This link joins a knee hub to the shank bar of a leg-measuring frame, and ends the knee's travel.

Datum: the knee axis and the link's outer face, with the bar running down. The hub has a 15.94 mm spigot, 1 mm high, four M3 threads on a 10 mm circle (forward, up, back and down), and a 2 mm dowel at 5.4 mm radius, 45° below forward, 2 mm proud of the spigot. A cap of 30 mm diameter turns 1.9 mm above the face.

Two 5 mm steel pins turn with the thigh on a 37 mm circle. Their ends are 5 mm above the face, and the plate that they stand in is 8 mm above it. Counted anticlockwise from forward, seen from outside, they stand at 128.5° and 308.5° with the knee straight, and advance as it bends. Stop them at 120° of bend and 10° past straight. Full bend brings 17 N m.

The bar's tongue is 11.9 × 5 mm, with M3 cross holes every 5 mm from 4 mm behind its tip. The tip sits 10 to 40 mm below the axis. Two screws at every setting. Ten links a year.

Stop, hub seat and bar clamp have to keep their angles to each other, so I mill them as one piece. At 17 N m I estimate up to 280 MPa at the cross holes, to be tested. That rules out 6061-T6 and leads to 7075-T6.

The body is 25 mm wide and 6 thick, with a 12 mm slot for the tongue. Cross holes at 24, 34, 44 and 54 mm meet at least two of the bar's holes at every setting. Each is plain in one leg and threaded in the other.

A web 4.4 mm high bridges the slot and passes 0.6 mm below the pins' ends. On it stands a nose that reaches 7.5 mm above the face, overlaps the pins by 2.5 mm and clears the plate above by 0.5. A pin meets it with 17 N m / 18.5 mm = 920 N, so both ends are hollowed to 2.6 mm radius to spread the contact.

The spigot's recess centres the hub, and four countersunk screws hold it. The dowel only needs room, 2.2 mm wide.

CAD program (CadQuery, mm):

```python
"""Knee link, seen from outside: x forward, y up, z away from the leg. The origin is on the knee axis at mid-thickness, so the outer face is at z = 3."""

from math import cos, degrees, radians, sin
import cadquery as cq

THIGH_LEAN = 3.5
LINK_LEAN = 12
KNEE_RANGE = (-10, 120)  # degrees of bend, from stop to stop; from 124 on, other parts of the frame would meet
CLEARANCE = {2: 2.4, 3: 3.4, 4: 4.5}
SUNK_HEAD = 2.24
RETAINER_CIRCLE = 37
SPIGOT_D = 16
SPIGOT_H = 1
HUB_CIRCLE = 10
PIN_ROOM = 2.2
PIN_RADIUS = 5.4
PIN_ANGLE = -45
PIN_SOCKET = 2.3
STOP_CIRCLE, STOP_FIRST = RETAINER_CIRCLE, 120  # two pins opposite each other; the first one's angle is counted in the thigh's frame, and the two leans make it 128.5 in the link's
STOP_D = 5
STOP_WEB_W, STOP_WEB_H, STOP_NOSE_H, STOP_UNDERCUT = 6, 4.4, 7.5, 0.3  # the web bridges the link's slot, and carries the nose
STOP_WEB_END = 11  # below the axis, where the web's horns are cut blunt
STOP_HOLLOW_R, STOP_HOLLOW = 2.6, 0.7
STEM_W = 25
SLOT_W = 12
CORNER_R, TIP_R = 2, 1
CROSS_HOLE_D = 3.2  # the length screws pass one leg and the tongue, and are threaded into the other leg
LINK_T, LINK_SLOT_TOP, LINK_END = 6, 9.5, 58
LINK_SCREWS = (24, 34, 44, 54)


def polar(radius, angle):
    return radius * cos(radians(angle)), radius * sin(radians(angle))


HUB_HOLES = [polar(HUB_CIRCLE / 2, k * 90) for k in range(4)]
HUB_PIN = polar(PIN_RADIUS, PIN_ANGLE)


def leg_holes():
    """Across the slot: plain holes in the leg at +x, M3 threads in the other."""
    places = [(-y, 0) for y in LINK_SCREWS]
    plain = cq.Workplane("YZ").pushPoints(places).circle(CROSS_HOLE_D / 2).extrude(STEM_W / 2)
    threaded = cq.Workplane("YZ").pushPoints(places).circle(3 / 2).extrude(-STEM_W / 2)
    return plain.union(threaded)


def link_plate():
    return (
        cq.Workplane("XY", origin=(0, 0, -LINK_T / 2))
        .moveTo(-STEM_W / 2, 0)
        .threePointArc((0, STEM_W / 2), (STEM_W / 2, 0))
        .lineTo(STEM_W / 2, -LINK_END)
        .lineTo(SLOT_W / 2, -LINK_END)
        .lineTo(SLOT_W / 2, -LINK_SLOT_TOP)
        .lineTo(-SLOT_W / 2, -LINK_SLOT_TOP)
        .lineTo(-SLOT_W / 2, -LINK_END)
        .lineTo(-STEM_W / 2, -LINK_END)
        .close()
        .extrude(LINK_T)
        .edges("|Z")
        .edges("<Y")
        .fillet(TIP_R)
        .edges("|Z")
        .edges(cq.selectors.BoxSelector((-SLOT_W, -LINK_SLOT_TOP - 1, -LINK_T), (SLOT_W, -LINK_SLOT_TOP + 1, LINK_T)))
        .fillet(CORNER_R)
    )


def outer_face(x=0, y=0):
    return cq.Workplane("XY", origin=(x, y, LINK_T / 2))


def stop_ring(height):
    return outer_face().circle((STOP_CIRCLE + STOP_WEB_W) / 2).circle((STOP_CIRCLE - STOP_WEB_W) / 2).extrude(height)


def stop_nose():
    """The part of that ring between the first pin at full bend and the second at full stretch, with a hollow for each."""
    radius, straight = STOP_CIRCLE / 2, STOP_FIRST + LINK_LEAN - THIGH_LEAN
    pins = {1: straight + KNEE_RANGE[1], -1: straight + 180 + KNEE_RANGE[0]}
    ends = [polar(STOP_CIRCLE, angle + side * degrees((STOP_D / 2 - STOP_HOLLOW) / radius)) for side, angle in pins.items()]
    hollows = [polar(radius, angle - side * degrees((STOP_HOLLOW_R - STOP_D / 2) / radius)) for side, angle in pins.items()]
    return (
        stop_ring(STOP_NOSE_H)
        .intersect(outer_face().polyline([(0, 0), *ends]).close().extrude(STOP_NOSE_H))
        .cut(outer_face().pushPoints(hollows).circle(STOP_HOLLOW_R).extrude(STOP_NOSE_H))
    )


stop_web = stop_ring(STOP_WEB_H).intersect(
    outer_face(0, -STOP_WEB_END - LINK_END / 2).rect(STEM_W, LINK_END).extrude(STOP_WEB_H)
)

link = (
    link_plate()
    .union(stop_web)
    .union(stop_nose())
    .cut(outer_face(0, -STOP_CIRCLE / 2).rect(SLOT_W, 2 * STOP_WEB_W).extrude(STOP_UNDERCUT))
    .cut(outer_face().circle(SPIGOT_D / 2).extrude(-SPIGOT_H))
    .cut(outer_face(*HUB_PIN).circle(PIN_ROOM / 2).extrude(-SPIGOT_H - PIN_SOCKET))
    .faces("<Z")
    .workplane(origin=(0, 0, 0))
    .pushPoints(HUB_HOLES)
    .cskHole(CLEARANCE[3], 3 * SUNK_HEAD, 90)
    .cut(leg_holes())
)

result = link
```
